This piece is the front half of a folding garden recliner's stand: two sides, 594 mm apart between centres, rise at 57.5° to the floor from one floor bar whose axis is 14 mm above the ground. Measured up the slope from that axis, each side takes an 8 mm stay bolt, running across the chair, at 422 mm and ends at 573 mm inside a bracket that is shaped for 22 mm tube and welded on, while two clip-on feet for the same tube, 48 mm long with a 4.6 mm peg, sit under the bar 185 mm either side of its middle. With the worst load on the seat the floor pushes up with 0.62 kN a side; the chair stands out in the rain, and 100,000 are needed a year.

The stay bolt is where the leg bends most: 0.62 kN × cos 57.5° × 0.422 m = 140 N m. The brackets and feet fix the tube at 22 mm outside, so only steel grade and wall are left to choose. S355 with a 1.6 mm wall has 0.47 cm³ at the bolt hole and sees about 295 MPa against a yield of 355; a 1.2 mm wall would exceed yield.

One tube, CNC bent into a U, makes both sides and the floor bar without a joint. The corners have a 75 mm radius, which leaves the bar straight for 222 mm either side of its middle, so the feet, which reach 209 mm, sit on straight tube. The bolt holes are 8.4 mm, to stay free after powder coating. In the bar's underside are two 5 mm holes for the pegs and a 3 mm drain at the lowest point.

CAD program (CadQuery, mm):

```python
"""Front leg. x runs up the slope, y across the chair.

The origin is midway between the sides, 581 mm up the slope from the floor bar's axis.
"""

from math import cos, radians, sin
import cadquery as cq

TUBE = 22
LEG_WALL = 1.6  # 1600 N on the seat bends a leg with 140 N m
CORNER_R = 75
LEG_Y = 297
BIG_HOLE = 8.4
REAR_ANGLE, REAR_SHIN, REAR_KINK = 124.5, 489, 6
REAR_HINGE = 93  # pin above the kink
FRONT_ANGLE, FRONT_SHORT, STAY_PIN = 57.5, 8, 159
FOOT_Y = 185
PEG_HOLE = 5
BRACKET_OFF = 31
DRAIN = 3  # at the low point of the leg

# Height of the origin above the floor bar's axis, reckoned by way of the rear leg and its hinge pin; the leg ends FRONT_SHORT before the origin
FRONT_RISE = (
    REAR_SHIN * sin(radians(REAR_ANGLE))
    + REAR_HINGE * sin(radians(REAR_ANGLE + REAR_KINK))
    + BRACKET_OFF * cos(radians(FRONT_ANGLE))
)
FRONT_L = FRONT_RISE / sin(radians(FRONT_ANGLE))

FRONT_PATH = (
    cq.Workplane("XY")
    .moveTo(-FRONT_SHORT, -LEG_Y)
    .lineTo(-FRONT_L + CORNER_R, -LEG_Y)
    .tangentArcPoint((-CORNER_R, CORNER_R))
    .lineTo(-FRONT_L, LEG_Y - CORNER_R)
    .tangentArcPoint((CORNER_R, CORNER_R))
    .lineTo(-FRONT_SHORT, LEG_Y)
)

leg = (
    cq.Workplane("YZ", origin=(-FRONT_SHORT, -LEG_Y, 0))
    .circle(TUBE / 2)
    .circle(TUBE / 2 - LEG_WALL)
    .sweep(FRONT_PATH)
)

# Stay pin holes along y, through both sides
stay_holes = (
    cq.Workplane("XZ", origin=(-STAY_PIN, 0, 0))
    .circle(BIG_HOLE / 2)
    .extrude(1.5 * LEG_Y, both=True)
)

# Holes for the feet, and a drain, in the underside of the floor bar
floor = cq.Plane(
    origin=(-FRONT_L, 0, 0),
    xDir=(0, 1, 0),
    normal=(-sin(radians(FRONT_ANGLE)), 0, -cos(radians(FRONT_ANGLE))),
)
peg_holes = (
    cq.Workplane(floor)
    .pushPoints([(-FOOT_Y, 0), (FOOT_Y, 0)])
    .circle(PEG_HOLE / 2)
    .extrude(TUBE)
)
drain_hole = cq.Workplane(floor).circle(DRAIN / 2).extrude(TUBE)

result = leg.cut(stay_holes).cut(peg_holes).cut(drain_hole)
```
